Over each steering pivot of the robot, an encoder and a slip ring need a common mount. Datum: steering axis and the top of the bearing block; x points outward along the link.

- Block: M3 threads at x = 22 and −74.5, y = ±23. It ends at x = 30 and −80.
- Rails: inner faces at y = ±30.
- Gears: 55.5 mm across, at x = 0 and −52.5, from z = 17 to 41. The second has a 20 mm boss up to z = 48. The first is already in place when the mount comes down.
- Encoder at x = −52.5: face at z = 55, pilot 20 x 5 mm, M3 holes at 15 mm radius (30, 150 and 270 degrees).
- Slip ring at x = 0: 44 mm flange with its underside at z = 54, 6 mm stub pointing down. M3 screws at 17.5 mm radius, at 30 and 150 degrees on one side of the robot, −30 and −150 on the other.

Only cable tugs load it. Four a year.

The loads are small, but the encoder must stay 52.5 mm from the axis for its gear to mesh. One printed PETG piece holds both sensors and fixes that distance.

It is a table: a 6 mm plate on four 10 mm square legs. The plate's underside is at 49 mm, 1 mm over the gear's boss. It is 56 mm wide, between rails 60 mm apart. The legs stand at the corners, about 3 mm outside the teeth. Each has a 4 mm foot turned inward onto the block, hollowed so that the gears can pass it during assembly. Notches in the plate above the feet let a screwdriver through.

A recess 44.2 mm across and 1 mm deep centres the slip ring; a 20.3 mm hole takes the encoder's pilot. Four insert seats, of which two are filled, make one mount fit both sides of the robot. It is printed on its feet, with supports under the plate, so the sensor seats come out smooth.

CAD program (build123d, mm):

```python
"""Sensor bridge."""

import math
from build123d import *

CLEAR = {3: 3.4, 4: 4.5, 5: 5.5}
INSERT_L = {3: 4, 4: 6}
PLAY = 0.3  # round what sits in a printed pocket
PUSH_FIT = 0.2  # round what locates in a printed hole, or on a printed spigot
FOOT_T = 4
MODULE = 1.5
TEETH = 35
GEAR_CENTRES = MODULE * TEETH
BRIDGE_W, BRIDGE_NOSE, BRIDGE_H, BRIDGE_T, BRIDGE_LEG, BRIDGE_FOOT, BRIDGE_SCREW_IN = 56, 35, 55, 6, 10, 10, 3
ENCODER_PILOT = (20, 5)
ENCODER_HOLE_R = 15
ENCODER_TURN = 150
SLIP_FLANGE_D = 44
SLIP_HOLE_R = 17.5
SLIP_STUB_D = 6
SLIP_SINK = 1
SLIP_SCREW_ANGLES = (30, 150)


def polar(r, angle):
    return r * math.cos(math.radians(angle)), r * math.sin(math.radians(angle))


def ring_of(r, count, start=0):
    return [polar(r, start + 360 * k / count) for k in range(count)]


def grid(pitch, x=0, y=0):
    return [(x + i * pitch[0] / 2, y + j * pitch[1] / 2) for i in (-1, 1) for j in (-1, 1)]


def about(width, middle=0):
    return middle - width / 2, middle + width / 2


SIDES = (-1, 1)
BRIDGE_X = -GEAR_CENTRES - BRIDGE_NOSE, BRIDGE_NOSE
BRIDGE_LEGS = grid((BRIDGE_X[1] - BRIDGE_X[0] - BRIDGE_LEG, BRIDGE_W - BRIDGE_LEG), -GEAR_CENTRES / 2)
BRIDGE_FEET = grid((BRIDGE_X[1] - BRIDGE_X[0] - 2 * (BRIDGE_LEG + BRIDGE_SCREW_IN), BRIDGE_W - BRIDGE_LEG), -GEAR_CENTRES / 2)
CUT = Mode.SUBTRACT


def slab(xs, ys, zs, r=0, mode=Mode.ADD, on=Plane.XY):
    """A rectangle with corner radius r, extruded between two heights."""
    with BuildSketch(on.offset(min(zs))) as sketch:
        with Locations((sum(xs) / 2, sum(ys) / 2)):
            size = abs(xs[1] - xs[0]), abs(ys[1] - ys[0])
            RectangleRounded(*size, r) if r else Rectangle(*size)
    extrude(sketch.sketch, abs(zs[1] - zs[0]), dir=on.z_dir, mode=mode)


def bosses(d, zs, at=((0, 0),), mode=Mode.ADD, on=Plane.XY):
    with BuildSketch(on.offset(min(zs))) as sketch:
        with Locations(*at):
            Circle(d / 2)
    extrude(sketch.sketch, abs(zs[1] - zs[0]), dir=on.z_dir, mode=mode)


def holes(d, zs, at=((0, 0),), on=Plane.XY):
    bosses(d, zs, at, CUT, on)


def insert_holes(m, face, way, at, on=Plane.XY, depth=None):
    """Seats for heat-set inserts, with room for the screw's tip behind them."""
    holes(m + 1, (face, face + way * INSERT_L[m]), at, on)
    holes(CLEAR[m], (face, face + way * (depth or INSERT_L[m] + 3)), at, on)


def encoder_seat(x, zs, turn=0):
    holes(ENCODER_PILOT[0] + PLAY, zs, [(x, 0)])
    holes(CLEAR[3], zs, [(x + u, v) for u, v in ring_of(ENCODER_HOLE_R, 3, turn)])


plate = BRIDGE_H - BRIDGE_T, BRIDGE_H
with BuildPart() as bridge:
    slab(BRIDGE_X, about(BRIDGE_W), plate)
    for x, y in BRIDGE_LEGS:
        foot = x - math.copysign((BRIDGE_LEG + BRIDGE_FOOT) / 2, x)
        slab(about(BRIDGE_LEG, x), about(BRIDGE_LEG, y), (0, BRIDGE_H))
        slab(about(BRIDGE_FOOT, foot), about(BRIDGE_LEG, y), (0, FOOT_T))
        slab(about(BRIDGE_FOOT, foot), about(BRIDGE_LEG, y + math.copysign(1.5, y)), plate, mode=CUT)  # way for the driver
    holes(CLEAR[3], (0, FOOT_T), BRIDGE_FEET)
    for x in (0, -GEAR_CENTRES):  # the feet pass the gears
        holes(MODULE * (TEETH + 2) + 1, (0, FOOT_T), [(x, 0)])
    encoder_seat(-GEAR_CENTRES, plate, ENCODER_TURN)
    holes(2 * SLIP_STUB_D, plate)
    holes(SLIP_FLANGE_D + PUSH_FIT, (BRIDGE_H - SLIP_SINK, BRIDGE_H))  # centres the slip ring
    insert_holes(3, BRIDGE_H - SLIP_SINK, -1, [polar(SLIP_HOLE_R, s * a) for s in SIDES for a in SLIP_SCREW_ANGLES], depth=BRIDGE_T)

result = bridge.part
```
